- Identifies a small servo on both long sides.
- Sticks to a smooth ABS side wall with 0.5 degree of draft. The wall is 10.0 mm high between two case seams and flat over 18.9 mm of its length.
- It must not bridge either seam, because the covers are fitted and sometimes replaced separately.
- The servo, 11.7 mm wide, drops through a 12.2 mm panel cut-out with a label on each side.
- Handling, grease traces and damp air, 0 to 55 °C.
- 1,000,000 a year, two per servo.

Each side has only 0.25 mm to spare in the panel cut-out, so the label is 0.1 mm film. PET stands damp and grease better than paper.

It measures 15 x 9 mm. On the 10.0 mm wall that leaves 0.5 mm at each seam for cutting and placing when the label is centred. A label as high as the wall would have no such margin: even against a guide, an error of 0.2 mm up or down would put its edge that far onto a cover. The length stays nearly 2 mm short of the rounded case corners at each end, where an edge would lift. The label's own corners have a 0.2 mm radius.

Die cutting from self-adhesive film makes it in one step, and the same label serves both sides.

The model, in build123d:

```python
"""Label."""

from build123d import *

FILM = 0.1
LABEL_L, LABEL_H, LABEL_R = 15, 9, 0.2  # the height stays 0.5 clear of each seam

with BuildPart() as label:
    with BuildSketch():
        RectangleRounded(LABEL_L, LABEL_H, LABEL_R)
    extrude(amount=FILM)

result = label.part
```
